In a foot-worked hydraulic pump, a relief valve opens at 250 bar. A 4.5 mm hardened ball is pressed on a 2.5 mm seat by a coil spring. The part to design sits between ball and spring.

All distances run back from the centre of the seated ball:
- the spring's front end is at 3.2 mm; it is 9 mm outside, 5.8 mm inside and 18 mm long when fitted;
- the flat end of the adjusting screw is at 21.2 mm.

The bore round them is 10.5 mm in diameter, and relieved oil must pass through it. The ball must stay in line with its seat, the spring must not buckle or rub, and the ball must lift no more than 1.5 mm. The force is 123 N, through a very small contact. The part always lies in oil. 500 a year.

Three jobs fit on one turned piece: a socket for the ball, a shoulder for the spring and a stem as guide and stop.

The socket is a 90 degree cone, 4 wide at its mouth. The ball touches it on a circle of 3.2, so it centres itself. The shoulder is 9 across, like the spring, and 2 thick; 0.75 all round stays open for the oil.

The stem is 5.4 in the spring's 5.8 bore. It ends 18.5 from the front face, which leaves 1.5 to the screw: that gap is the lift. A 0.5 chamfer helps the spring on.

The ball's contact is narrow and is struck each time the valve opens, so I turn the cup from 42CrMo4 bar that is already quenched and tempered. The cone is cut in a second holding. In oil it needs no coating.

CAD program (CadQuery, mm):

```python
"""Relief cup. Its socket keeps the ball in line with the seat, and its stem guides the spring and limits the lift.
z runs back from the cup's front face, which lies 1.2 behind the centre of the seated ball."""

import cadquery as cq

RELIEF_LIFT = 1.5
RELIEF_SPRING_D = 9
RELIEF_SPRING_L = 18
RELIEF_CUP_T = 2
RELIEF_SOCKET = 4
RELIEF_STEM = 5.4

socket = cq.Workplane(obj=cq.Solid.makeCone(RELIEF_SOCKET / 2, 0, RELIEF_SOCKET / 2))

part = (
    cq.Workplane("XY")
    .circle(RELIEF_SPRING_D / 2)
    .extrude(RELIEF_CUP_T)
    .faces(">Z")
    .workplane()
    .circle(RELIEF_STEM / 2)
    .extrude(RELIEF_SPRING_L - RELIEF_LIFT)
    .faces(">Z")
    .edges()
    .chamfer(0.5)
    .cut(socket)
)

result = part
```
